Solder wire leaves a drawing machine's tank through a hole in its 6 mm steel side wall and goes straight through a last die, whose holder stands on this ledge outside the wall. The holder's flat sole, 35 mm long and 22 mm wide, starts at the wall and lies 22 mm below the wire; an M5 screw passes through the sole's 6.6 mm hole, 29 mm from the wall, so that the holder can be shifted by 0.8 mm to line up the die. The wire pulls the die away from the wall with up to 30 N, emulsion at about 40 °C drips on the ledge, and 40 are needed a year.

The ledge has to give the die holder a firm, flat seat and a thread. It is laser cut from 10 mm S235, drilled 4.2 mm and tapped M5, welded to the tank's wall along its underside and both sides, and painted with it. The top edge gets no weld: the holder's sole starts right at the wall, and a bead there would lift it off its seat. Sealant, wiped flush before painting, keeps emulsion out of that joint.

The load is small. The wire runs 22 + 5 = 27 mm above the middle of the plate, so it bends the root with 30 × 27 = 810 N·mm. The 36 × 10 mm section has a modulus of 600 mm³, which gives 1.4 MPa. The two side welds alone, 10 mm high and 3 mm thick, have a modulus of 100 mm³ and see 8 MPa. The thickness serves the screw instead: 10 mm of thread is twice the screw's diameter, good for a screw that is loosened to line up the die.

At 38 × 36 mm the ledge is 3 mm longer than the holder's sole and 7 mm wider on each side, so the sole stays fully supported when it is shifted. The outer corners are rounded to 3 mm.

CAD program (OpenSCAD, mm):

```openscad
// Finishing ledge. x runs outward from the tank's wall; z = 0 is the seat, 22 mm below the wire.

$fn = 96;

eps = 0.01;

LEDGE_L = 38;
LEDGE_W = 36;
LEDGE_T = 10;
FINISH_SCREW_AT = 29;
corner_r = 3;
screw_d = 5;

half = LEDGE_W / 2;

// The ledge seen from above, with its two outer corners rounded.
module outline() {
    hull() {
        translate([0, -half])
            square([LEDGE_L - corner_r, LEDGE_W]);
        for (y = [-1, 1] * (half - corner_r))
            translate([LEDGE_L - corner_r, y])
                circle(r = corner_r);
    }
}

difference() {
    translate([0, 0, -LEDGE_T])
        linear_extrude(LEDGE_T)
            outline();
    translate([FINISH_SCREW_AT, 0, -LEDGE_T - eps])
        cylinder(d = screw_d, h = LEDGE_T + 2 * eps);
}
```
